Where a micrometer's 6.49 mm ground spindle leaves the frame's nose, coolant and grit must be kept out to IP54 while the spindle turns and slides by 25.5 mm. The nose has a flat front face at least 14 mm across, with a 10 mm bore 3 mm deep. A fixed 7.6 mm spigot round the spindle stands in that bore, level with the front face. At full opening the measuring face comes to 5.2 mm in front of the nose, and nothing may reach that far. Friction on the spindle has to stay low, because it takes away from a measuring force of a few newtons. Yearly need: 20,000.

Two jobs are kept apart here: gripping the frame and wiping the spindle. Nitrile rubber stands oil and coolant, and compression moulding suits a small plain ring.

The skirt grips. It is 10.4 mm outside and 7.5 mm inside, a 1.45 mm wall in a 1.2 mm gap, so it is squeezed by 17 %. The spigot takes that squeeze and keeps it off the spindle. The skirt is 2 mm long in a 3 mm seat, which leaves room for the rubber to swell.

Only a lip 0.5 mm thick touches the spindle. Its 6.39 mm bore presses by 0.05 mm a side, and behind it the bore widens at once, which keeps friction low.

A 13 mm flange, 1.3 mm thick, lies against the nose and covers the joint. It stays well inside the 5.2 mm available. Its outer front edge is rounded by 0.8 mm.

The model, in FreeCAD:

```python
"""Wiper. z runs along the spindle into the nose, from the flange's front; the nose's front face is at z = WIPER_T."""

import FreeCAD as App
import Part
from FreeCAD import Vector

GUIDE_PLAY = 0.01
EDGE = 0.3
NOSE_BORE = 10
BORE_D = 6.5
SPINDLE_D = BORE_D - GUIDE_PLAY  # the spindle is ground to run in a 6.5 mm guide bore
WIPER_D = 13
WIPER_T = 1.3
WIPER_SKIRT = 2
SPIGOT_D, LIP_T, LIP_GRIP, SEAL_GRIP = 7.6, 0.5, 0.1, 0.4  # only the wiper's lip touches the spindle

seat_d = NOSE_BORE + SEAL_GRIP
lip_d = SPINDLE_D - LIP_GRIP
skirt_d = SPIGOT_D - LIP_GRIP
height = WIPER_T + WIPER_SKIRT

profile = Part.makePolygon([
    Vector(lip_d / 2, 0, 0),
    Vector(WIPER_D / 2, 0, 0),
    Vector(WIPER_D / 2, 0, WIPER_T),
    Vector(seat_d / 2, 0, WIPER_T),
    Vector(seat_d / 2, 0, height - EDGE),
    Vector(seat_d / 2 - EDGE, 0, height),
    Vector(skirt_d / 2, 0, height),
    Vector(skirt_d / 2, 0, WIPER_T),
    Vector(lip_d / 2, 0, LIP_T),
    Vector(lip_d / 2, 0, 0),
])
body = Part.Face(profile).revolve(Vector(0, 0, 0), Vector(0, 0, 1), 360)

front_rim = [
    e for e in body.Edges
    if isinstance(e.Curve, Part.Circle)
    and abs(e.Curve.Center.z) < 1e-6
    and abs(e.Curve.Radius - WIPER_D / 2) < 1e-6
]
result = body.makeFillet(0.8, front_rim)
Part.show(result)
```
